A servo rotor needs a ring at each end of its magnet core from which the balancing machine can drill metal away. Measure from the core's end face. The shaft's seat there is 24.05 mm, and the front ring also fills the 3 mm between the core and a 26 mm shoulder.

The core is 41 mm across and the magnets on it reach 48.6 mm. The stator's bore is 50 mm, so nothing may stand out past the magnets. The ring must not carry flux from the magnets' ends back into the core. It turns at up to 5000 rpm and has to stay put by its own grip. We use two per motor, 20,000 a year.

Brass is the first choice because it isn't magnetic: a steel ring lying against the magnets' ends would short part of their flux into the core. Its chips don't cling to the magnets either.

The ring is blanked from 3 mm C260 sheet, which fills the space up to the shoulder. The bore is punched small and then reamed to 24 mm, since a punched edge alone is too rough for a press fit. On the 24.05 mm seat that leaves 0.05 mm of grip.

At 46 mm across, the ring stays 1.3 mm inside the magnets and still puts brass far out, where a small drilling corrects most. Twelve 4 mm holes lie on a radius of 17.5 mm. Outside them a solid band 3.5 mm wide is left for drilling.

CAD program (CadQuery, mm):

```python
"""Balance ring."""

import cadquery as cq

CORE_BORE = 24
BALANCE_D, BALANCE_T, BALANCE_HOLES, BALANCE_HOLE, BALANCE_HOLE_R = 46, 3, 12, 4, 17.5


def make_balance_ring():
    return (
        cq.Workplane("XY")
        .circle(BALANCE_D / 2)
        .circle(CORE_BORE / 2)
        .extrude(BALANCE_T)
        .faces(">Z")
        .workplane(origin=(0, 0, BALANCE_T))
        .polarArray(BALANCE_HOLE_R, 0, 360, BALANCE_HOLES)
        .hole(BALANCE_HOLE)
    )


result = make_balance_ring()
```
